A robot goalkeeper's drive stands between two posts. One design must serve both sides, the second post being turned half round; 400 a year.

For the right post: x from the robot's middle, y from the post's middle toward the goal, z from the floor plate's top, mm.
- Floor plate: 6 thick, slot x 61.5 to 67.5, 30.2 long, at y 0.
- Drive: bears on a front face at y −47.5, M8 at x 85, z 296 and 364. Its 116 wide body passes between the posts.
- Cross member: 4 thick, tongue 20 wide, y 23.5, z 262 to 266, entering from the inside; its shoulders meet the post at x 62.
- Equipment: M5 at x 85; front face z 26, 110, 235, 255; rear face, at y 47.5, z 26 and 255.
- Cable holes of 20 through the side: (y 0, z 170), (y 22, z 354); the left post needs only the first. M4 earth stud: (y 0, z 286).
- Lid underside: z 388.
- Load: a shot on the figure's head, 390 N toward the goal. Figure upright: 195 N on each post, acting 1135 above the plate. Full dive: the 390 N act 805 to the side of the robot's middle, 330 above the plate.

With the figure upright, the post takes 195 × 1.135 = 221 N m at its foot. A channel of 3 mm S355, laser cut and folded, puts its flanges where they resist this best: 95 mm apart. They are 63 mm wide at the foot and taper to 38 mm, as the moment falls upward. Nominal bending is then about 11 MPa at the foot and stays under 20 MPa at the windows that lighten the web.

A full dive is harder. The shot twists the pair of posts by 390 × 0.805 = 314 N m, which is 1847 N on each line of M8 screws, 170 mm apart. With its 195 N, one post takes 2042 N at 330 mm: 674 N m, or 33 MPa, at the foot. This force also bends the strips beside the 115 mm high window, whose edges reach about 250 MPa. S355 yields at 355 MPa, so the post holds such a shot with a factor of 1.4; fatigue from many of them is not covered by this sum.

Both flanges have the full set of holes, and the web has a slot for the cross member on each side of its middle. So the same piece fits left and right. The holes are pilots for weld nuts, since 3 mm is thin for an M8 thread.

The webs' inner faces stand 62 mm from the robot's middle, leaving the drive 4 mm on each side. A 30 mm tab enters the floor plate and places the post front to back for welding; across, the slot leaves it 3 mm of play, and the cross member's shoulders set the 62 mm. At 376 mm high, it ends 12 mm under the lid.

CAD program (build123d, mm):

```python
"""Upright. A channel whose flanges widen to gussets; x is measured from the robot's middle, y from the post's middle, z from the floor plate's top.
Among the constants, heights count from the ground, 70 lower, and UPRIGHT_FRONT and BRIDGE_Y from the robot's middle."""

from build123d import *

WELD_NUTS = {5: (10, 4, 7), 8: (14, 6.5, 10.5)}  # DIN 929: across flats, height, pilot hole
CASTOR_H = 64
FLOOR_T = 6
DECK_Z = CASTOR_H + FLOOR_T
UPRIGHT_X, UPRIGHT_T, UPRIGHT_D, UPRIGHT_TOP = 62, 3, 95, 446
UPRIGHT_FRONT = -102
UPRIGHT_Y = UPRIGHT_FRONT + UPRIGHT_D / 2
GUSSET_FOOT, GUSSET_HEAD, GUSSET_TOP = 125, 100, 340
TAB_L = 30
WEB_WINDOW_W, WEB_WINDOWS = 60, [(100, 215), (265, 320)]  # lightening windows, from and to
SENSOR_WAY, SWITCH_WAY, WEB_GROMMET = (0, 240), (22, 424), (20, 15, 25)  # (y, z) in the web; hole, bore and flange
FIX_X = 85  # the line of holes up each flange
RAIL_FIX_Z, CAMERA_FIX_Z = (96, 180), (305, 325)
PIVOT_Z = 400
BRACKET_T = 6
BRACKET_DROP = 58
WING_BOLTS = 68
BRIDGE_Y = -31
BRIDGE_T = 4
BRIDGE_TAB = 20
BRIDGE_Z = PIVOT_Z - BRACKET_DROP - BRACKET_T - BRIDGE_T
UPRIGHT_EARTH_Z = 356
EARTH_D = 4


def folded(path, thickness, radius):
    """The section of a sheet with square bends: path runs along one face, and the metal lies to its left."""
    path = [Vector(p) for p in path]
    ways = [(b - a).normalized() for a, b in zip(path, path[1:])]
    lefts = [Vector(-w.Y, w.X) * thickness for w in ways]
    other = [p + a + b for p, a, b in zip(path, [Vector(), *lefts], [*lefts, Vector()])]
    with BuildSketch() as section:
        Polygon(*path, *other[::-1], align=None)
        for k in range(1, len(path) - 1):
            outer, inner = (path[k], other[k]) if ways[k - 1].cross(ways[k]).Z > 0 else (other[k], path[k])
            fillet(section.vertices().sort_by_distance(inner)[0], radius)
            fillet(section.vertices().sort_by_distance(outer)[0], radius + thickness)
    return section.sketch


half, height = UPRIGHT_D / 2, UPRIGHT_TOP - DECK_Z
with BuildPart() as upright:
    with BuildSketch():
        add(folded([(GUSSET_FOOT, half), (UPRIGHT_X, half), (UPRIGHT_X, -half), (GUSSET_FOOT, -half)], UPRIGHT_T, UPRIGHT_T))
    extrude(amount=height)
    with BuildSketch(Plane.XZ):
        Polygon((GUSSET_FOOT, 10), (GUSSET_FOOT, height), (GUSSET_HEAD, height), (GUSSET_HEAD, GUSSET_TOP - DECK_Z), align=None)
        with Locations(*[(FIX_X, z - DECK_Z) for z in (*RAIL_FIX_Z, *CAMERA_FIX_Z)]):
            Circle(WELD_NUTS[5][2] / 2)
        with Locations((FIX_X, PIVOT_Z - DECK_Z)), GridLocations(0, WING_BOLTS, 1, 2):
            Circle(WELD_NUTS[8][2] / 2)
    extrude(amount=half, both=True, mode=Mode.SUBTRACT)
    with BuildSketch(Plane.YZ.offset(UPRIGHT_X)):
        for low, high in WEB_WINDOWS:
            with Locations((0, (low + high) / 2 - DECK_Z)):
                RectangleRounded(WEB_WINDOW_W, high - low, 12)
        with Locations(*[(y, z - DECK_Z) for y, z in (SENSOR_WAY, SWITCH_WAY)]):
            Circle(WEB_GROMMET[0] / 2)
        with Locations((0, BRIDGE_Z + BRIDGE_T / 2 - DECK_Z)), GridLocations(2 * (BRIDGE_Y - UPRIGHT_Y), 0, 2, 1):  # the bridge takes the rear slot, on either hand
            Rectangle(BRIDGE_TAB + 0.2, BRIDGE_T + 0.2)
        with Locations((0, UPRIGHT_EARTH_Z - DECK_Z)):
            Circle(EARTH_D / 2)
    extrude(amount=UPRIGHT_T, mode=Mode.SUBTRACT)
    with Locations((UPRIGHT_X, 0, 0)):
        Box(UPRIGHT_T, TAB_L, FLOOR_T - 0.5, align=(Align.MIN, Align.CENTER, Align.MAX))

result = upright.part
```
